A robot's larger eye is a smoked, see-through dome in a round frame. We need the part behind it, which holds the dome in place and keeps the head's insides out of sight.

Measure forward from the frame's back face, along the eye's axis. The frame's bore is 40.7 across at the back and narrows by 0.6° a side. The dome lies against a lip at the front; the back of its flange is a ring from 36 to 40 across, 12 mm forward on the axis. That ring is turned 12° outward, so it is further forward on the nose side. The frame has two ears, with clear holes for 2 mm screws 26.5 above and below the axis; the screws go on into the head's shell. A circuit board stands 9 mm behind the frame. There is no load but the screws' clamping. 10,000 a year.

A cup does it: a tube that pushes on the dome's flange, and a closed back that blocks the view. Black ABS disappears behind the smoked dome and needs no paint.

The tube's front is cut at the same 12° as the flange, so the gap between them is even all the way round. That makes it about 7.4 long on the outer side and 15.9 on the nose side. It is 39.9 to 40.5 across and leaves 0.1 to 0.2 a side in the bore, which guides it in. The slant and the two ears allow only one way round.

A plain tube would only just touch the flange when the back plate meets the frame. With a tolerance of 0.1 each on frame and cup, the dome could be 0.2 loose and rattle. So the tube stops 0.3 short of the flange and has four pips on its front, 0.6 high, 0.6 wide at the root and 0.1 at the tip, at 45° to the line of the ears. The gap to the flange is 0.3, give or take 0.2, so the pips always reach the flange and crush by 0.1 to 0.5 as the screws are tightened, and the back plate still meets the frame.

The back plate is 1.6 thick and carries ears on the frame's own screws, so the dome, frame and cup need just two screws. Those also leave over 5 mm to the circuit board. Inside, the tube opens forward with 1° of draft and has a 0.8 radius at its floor. The flat back lies against the cavity and the core forms the cup.

CAD program (FreeCAD, mm):

```python
"""Big eye cap, drawn in its place in the head: x runs aft, z up, and the nose is at y = 0.
The frame's back face is at x = -47, and the eye's axis at y = -35.5, z = 1.5."""

import math
import FreeCAD as App
import Part
from FreeCAD import Vector

DRAFT = 1
THIN_CORNER = 0.8
SMALL_CLEAR = 2.3
EYE_X, EYE_Y, EYE_Z, EYE_YAW = -60.5, 35.5, 1.5, 12
BIG_EYE, SMALL_EYE = 40, 30  # domes
EYES = [(-1, BIG_EYE), (1, SMALL_EYE)]
DOME_T = 1.5
FRAME_BACK = -47
EYE_EAR_OUT = 6.5
CAP_T = 1.6
PIP_GAP, PIP_H = 0.3, 0.6  # the tube stops short of the dome's flange, and its pips bridge the gap
PIP_TIP, PIP_DRAFT = 0.1, 22.6  # width at the tip; the draft makes it 0.6 at the root


def slope(angle):
    return math.tan(math.radians(angle))


def pin(spot, d, tip, root, draft):
    """A boss or a cored hole along x at (y, z): d across at its tip, growing with the draft toward its root."""
    base = Vector(tip, *spot)
    way = Vector(root - tip, 0, 0)
    length = abs(root - tip)
    if draft:
        return Part.makeCone(d / 2, d / 2 + length * slope(draft), length, base, way)
    return Part.makeCylinder(d / 2, length, base, way)


def eye_seat(side):
    """The place of a dome's flange: it turns outward with the face, and its -x looks forward."""
    return App.Placement(Vector(EYE_X, side * EYE_Y, EYE_Z), App.Rotation(Vector(0, 0, 1), -side * EYE_YAW))


def eye_screws(side, dome):
    return [(side * EYE_Y, EYE_Z + s * (dome / 2 + EYE_EAR_OUT)) for s in (1, -1)]


def eye_plug(side, d, ahead, back, draft):
    """A round plug along x in an eye, cut off on the slant so far ahead of the dome's seat."""
    plug = pin((side * EYE_Y, EYE_Z), d, EYE_X - 8, back, draft)
    front = Part.makeBox(40, 80, 80, Vector(-ahead - 40, -40, -40))
    return plug.cut(front.transformed(eye_seat(side).toMatrix()))


def cap_room(side, dome, wall):
    room = pin((side * EYE_Y, EYE_Z), dome - 2 * wall, FRAME_BACK, EYE_X - 8, DRAFT)
    return room.makeFillet(THIN_CORNER, [e for e in room.Edges if abs(e.CenterOfMass.x - FRAME_BACK) < 0.01])


def cap_outline(side, dome, x, inset):
    """The cap's round plate with its two ears, drawn at x."""
    r = dome / 2 + 1 - inset
    w = 7 / 2 - inset
    ear = dome / 2 + EYE_EAR_OUT
    root = math.sqrt(r**2 - w**2)  # where an ear's sides meet the round

    def at(y, z):
        return Vector(x, side * EYE_Y + y, EYE_Z + z)

    curves = [
        Part.Arc(at(w, -root), at(r, 0), at(w, root)),
        Part.LineSegment(at(w, root), at(w, ear)),
        Part.Arc(at(w, ear), at(0, ear + w), at(-w, ear)),
        Part.LineSegment(at(-w, ear), at(-w, root)),
        Part.Arc(at(-w, root), at(-r, 0), at(-w, -root)),
        Part.LineSegment(at(-w, -root), at(-w, -ear)),
        Part.Arc(at(-w, -ear), at(0, -ear - w), at(w, -ear)),
        Part.LineSegment(at(w, -ear), at(w, -root)),
    ]
    return Part.Wire([c.toShape() for c in curves])


def eye_cap(side, dome):
    cap = eye_plug(side, dome - 0.25, -DOME_T - PIP_GAP, FRAME_BACK, DRAFT)
    cap = cap.cut(cap_room(side, dome, CAP_T))
    out = (dome / 2 - 0.7) * math.sqrt(0.5)  # the middle of the tube's wall, at 45 degrees to the ears
    added = []
    for y in (-out, out):  # pips that the screws crush against the dome's flange
        flange = EYE_X + DOME_T / math.cos(math.radians(EYE_YAW)) + side * y * slope(EYE_YAW)
        for z in (-out, out):
            spot = (side * EYE_Y + y, EYE_Z + z)
            added.append(pin(spot, PIP_TIP, flange + PIP_GAP - PIP_H, flange + PIP_GAP + 0.3, PIP_DRAFT))  # rooted 0.3 deep in the slanted front
    added.append(Part.makeLoft([
        cap_outline(side, dome, FRAME_BACK + CAP_T, 0),
        cap_outline(side, dome, FRAME_BACK, CAP_T * slope(2)),
    ], True, True))
    cap = cap.multiFuse(added).removeSplitter()
    for spot in eye_screws(side, dome):
        cap = cap.cut(pin(spot, SMALL_CLEAR, FRAME_BACK, FRAME_BACK + CAP_T, 0))
    return cap


result = eye_cap(*EYES[0])
Part.show(result)
```
